This gear turns a toy quadcopter's rotor and also passes the rotor's lift to a fixed bearing. It is driven on 10.5 mm centres by a nylon pinion with 11 teeth, module 0.3, 20° pressure angle and profile shift +0.3, whose 3 mm face starts 0.5 mm below this gear's underside.

From that underside upward, the steel shaft's 3.2 mm head bears at 0.3 mm, and a 2.0 mm knurl follows for 2.25 mm. A bronze bush, 5 mm outside and 2 mm inside, begins at 2.9 mm. Fixed parts stand 9.7 mm from the axis. The gear carries 7.5 mN m at most and 0.56 N of lift at up to 6,300 rpm, without grease being renewed. The ratio is 5.36 to 1, and the yearly need 240,000.

Acetal slides well on both nylon and bronze, and moulds to close sizes, so it suits teeth and thrust face alike.

The ratio asks for 59 teeth. A profile shift of -0.3 answers the pinion's and keeps the centres at 10.5 mm. The tips are 18.1 mm across, which leaves over 0.6 mm to the fixed parts. The face is 2 mm, and the tooth load only 7.5 / 8.85 = 0.85 N.

A full disc would sink and warp, so a 0.9 mm web at mid-height joins rim and hub and keeps the rim flat. It has five 3.4 mm holes.

The hub's top, 4.2 mm across, ends 0.15 mm under the bush and runs against it when the rotor lifts. Its bore is 1.94 mm on the 2 mm knurl, held between 1.90 and 1.97 so that it always grips. The shaft's head sits in a shallow recess and pushes the gear upward, so lift doesn't rely on the press fit. The ring round that recess takes the gate, away from teeth and thrust face.

The part in CadQuery (millimetres):

```python
"""Main gear. The top of its hub carries the rotor's lift against the lower bush; a ring underneath, round the shaft's head, takes the gate."""

import math
import cadquery as cq


def tan(degrees):
    return math.tan(math.radians(degrees))


def sec(degrees):
    return 1 / math.cos(math.radians(degrees))


DRAFT = 0.75
MODULE = 0.3
GEAR_TEETH = 59
TOOTH_SHIFT = 0.3
DEDENDUM = 1.4
PRESSURE_ANGLE = 20
GEAR_BACKLASH = 0.07
GEAR_PRESS = 0.06
GEAR_FACE = 2
GEAR_WEB = 0.9
GEAR_RIM_D = 15.4
GEAR_HUB_D = 4.2
GEAR_HUB = (0.3, 2.75)
GEAR_HOLES, GEAR_HOLE_D, GEAR_HOLE_CIRCLE, GATE_RING = 5, 3.4, 9.8, (3.4, 5.4)
KNURL_D = 2


def post(d, root, tip, draft=DRAFT):
    """Round post or core pin, d across at height root and narrowing toward height tip."""
    tip_radius = d / 2 - abs(tip - root) * tan(draft)
    return (
        cq.Workplane("XZ")
        .polyline([(0, root), (d / 2, root), (tip_radius, tip), (0, tip)])
        .close()
        .revolve(360, (0, 0), (0, 1))
    )


def lead_in(d, z, way):
    return post(d + 0.5, z, z + way * 0.4, draft=35)


def spur_outline(teeth, shift, backlash):
    """Involute teeth, one of them on +X."""
    pitch = MODULE * teeth / 2
    base, tip, root = pitch / sec(PRESSURE_ANGLE), pitch + MODULE * (1 + shift), pitch - MODULE * (DEDENDUM - shift)
    middle = (root + tip) / 2

    def involute(radius):
        roll = math.sqrt((radius / base) ** 2 - 1)
        return roll - math.atan(roll)

    half = (MODULE * (math.pi / 2 + 2 * shift * tan(PRESSURE_ANGLE)) - backlash) / (2 * pitch) + involute(pitch)

    def point(radius, k, side):
        angle = 2 * math.pi * k / teeth + side * (half - involute(radius))
        return radius * math.cos(angle), radius * math.sin(angle)

    outline = cq.Workplane("XY").moveTo(*point(root, 0, -1))
    for k in range(teeth):
        if k > 0:
            outline = outline.lineTo(*point(root, k, -1))
        outline = (
            outline.threePointArc(point(middle, k, -1), point(tip, k, -1))
            .lineTo(*point(tip, k, 1))
            .threePointArc(point(middle, k, 1), point(root, k, 1))
        )
    return outline.close()


gear = (
    spur_outline(GEAR_TEETH, -TOOTH_SHIFT, GEAR_BACKLASH)
    .extrude(GEAR_FACE)
    .cut(post(GEAR_RIM_D, 0, (GEAR_FACE - GEAR_WEB) / 2, draft=10))
    .cut(post(GEAR_RIM_D, GEAR_FACE, (GEAR_FACE + GEAR_WEB) / 2, draft=10))
    .union(post(GEAR_HUB_D, *GEAR_HUB, draft=0))
    .union(post(GATE_RING[1], GEAR_FACE / 2, 0))
    .cut(post(GATE_RING[0], 0, GEAR_HUB[0], draft=0))
)

holes = (
    cq.Workplane("XY")
    .polarArray(GEAR_HOLE_CIRCLE / 2, 0, 360, GEAR_HOLES)
    .circle(GEAR_HOLE_D / 2)
    .extrude(GEAR_FACE)
)

result = (
    gear.cut(holes)
    .cut(post(KNURL_D - GEAR_PRESS, 0, GEAR_HUB[1], draft=0))
    .cut(lead_in(KNURL_D - GEAR_PRESS - 0.1, GEAR_HUB[0], 1))
)
```
